Cover the sewn seam of a climbing sling, so that ice, rock and crampons don't wear the stitches.

The seam is three layers of polyethylene tape, together 12 mm wide and 7.6 mm thick, straight for 77 mm. Seven bars of stitching cross it and stand about 0.2 mm proud on each face. At each end the tape opens into an eye, 19 mm thick at one end and 20 mm at the other when open. An eye can be pressed flat by hand. The sling is already sewn when your part goes on, and it is linked to another loop at one end, so only the other end is free.

Your part carries no load, but it must stay put without glue, bend a little with the sling and stay supple at −30 °C in the wet. We need 10,000 a year.

It has to stretch over a flattened eye and then grip, so it is an elastomer: EPDM, which stays supple in the cold and stands water.

The opening is 11.2 × 6.8 mm, 0.8 mm smaller than the seam each way, so it holds by its own stretch. The open eyes are far thicker than the opening and trap it at both ends. It is 79 mm long, which covers the straight seam with 1 mm over at each end along its middle.

The wall is 1.5 mm on the two faces and 2.65 mm at the sides, where the tape's edges rub. One end has a cuff, 18.5 mm wide and 22 mm long; the rest is 16.5 mm wide. The ends are rounded to 6.5 mm and the outer edges to 0.8 mm.

It is compression moulded round a flat mandrel. The opening runs straight through at one section, so the mandrel draws out lengthwise.

The part in CadQuery (millimetres):

```python
"""Sleeve."""

import cadquery as cq

WEB_W, WEB_T, LAYER_GAP = 12, 2.5, 0.05
SLEEVE_L = 79
SLEEVE_W = 16.5
SLEEVE_R = 6.5
SLEEVE_WALL, SLEEVE_EDGE, SLEEVE_GRIP = 1.5, 0.8, 0.8  # as moulded: it stretches onto the webbing
OPENING_W, OPENING_H = WEB_W - SLEEVE_GRIP, 3 * WEB_T + 2 * LAYER_GAP - SLEEVE_GRIP
CUFF_FROM, CUFF_L, CUFF_W = 0.5, 22, 18.5


def sleeve_body():
    """The sleeve's outside: its face looks along +z, and its cuff lies at -y."""
    half = OPENING_H / 2 + SLEEVE_WALL
    cuff = (
        cq.Workplane("XY", origin=(0, 0, -OPENING_H / 2 - SLEEVE_WALL / 2))
        .center(0, (CUFF_L - SLEEVE_L) / 2 + CUFF_FROM)
        .rect(CUFF_W, CUFF_L)
        .extrude(OPENING_H + SLEEVE_WALL / 2)
        .edges("|Z")
        .fillet(SLEEVE_R)
        .faces("|Z")
        .edges()
        .fillet(SLEEVE_EDGE)
    )
    body = (
        cq.Workplane("XY")
        .box(SLEEVE_W, SLEEVE_L, 2 * half)
        .edges("|Z")
        .fillet(SLEEVE_R)
        .faces("|Z")
        .edges()
        .fillet(SLEEVE_EDGE)
    )
    return body.union(cuff)


sleeve = sleeve_body().cut(cq.Workplane("XY").box(OPENING_W, 2 * SLEEVE_L, OPENING_H))

result = sleeve
```
